- Holds a side-panel post off the main frame of a laser cutter, and carries the trough of a cable chain between the two.
- Measured from the outer face of the frame's leg: the post's inner face is 233 mm away. The leg is 100 mm wide and the post 80 mm.
- The trough's floor, 2 mm sheet, lies on top, 643 mm above the workshop floor. Its M4 screws come down at 91 and 210 mm from the leg.
- Trough, chain, leads and hoses put less than 100 N on each support.
- Leg and post are welded steel and are painted together with this part.
- 800 a year, four to a machine.

With 100 N over 233 mm, strength hardly matters. What counts is a flat top for the trough, metal for its screws, and ends that weld squarely to leg and post.

A 40 x 40 x 4 mm square tube in S235 does this. Its 8 mm corner radii leave a flat 24 mm wide under the trough, and its 40 mm width leaves room for a weld all round on both the 100 mm leg and the 80 mm post. The 4 mm wall takes an M4 thread one diameter deep, so the trough screws down from above without nuts.

The part is a plain saw cut, 233 mm long. The two holes wait until the frame is welded. They are then drilled through a template that spans all four supports, because weld shrinkage would otherwise put them out of line with the trough, which lies over the four in two lengths.

The model, in CadQuery:

```python
"""Right strut. x = 0 is the leg's outer face, and z = 0 the tube's axis, 20 mm below the trough's floor.
BODY_X, BEAM_X and TROUGH_SCREW_X count from the middle of the machine's bed."""

import cadquery as cq

SIDES = (-1, 1)
BODY_X = {-1: -905, 1: 1065}
PANEL_T = 2
BEAM_TUBE = (100, 150, 8, 16)
POST_TUBE = (40, 80, 4, 8)
STRUT_TUBE = (40, 40, 4, 8)
BEAM_X = 740
BEAM_OUT = BEAM_X + BEAM_TUBE[0] / 2
POST_IN = {s: BODY_X[s] - s * (PANEL_T + POST_TUBE[0]) for s in SIDES}
TROUGH_SCREW_X = (881, 1000)


def tube(size, length):
    width, height, wall, radius = size
    outer = cq.Workplane("YZ").rect(width, height).extrude(length).edges("|X").fillet(radius)
    inner = (
        cq.Workplane("YZ")
        .rect(width - 2 * wall, height - 2 * wall)
        .extrude(length)
        .edges("|X")
        .fillet(radius - wall)
    )
    return outer.cut(inner)


strut = tube(STRUT_TUBE, POST_IN[1] - BEAM_OUT)
screw_holes = (
    cq.Workplane("XY", origin=(0, 0, STRUT_TUBE[1] / 2))
    .pushPoints([(x - BEAM_OUT, 0) for x in TROUGH_SCREW_X])
    .circle(4 / 2)
    .extrude(-STRUT_TUBE[2])
)

result = strut.cut(screw_holes)
```
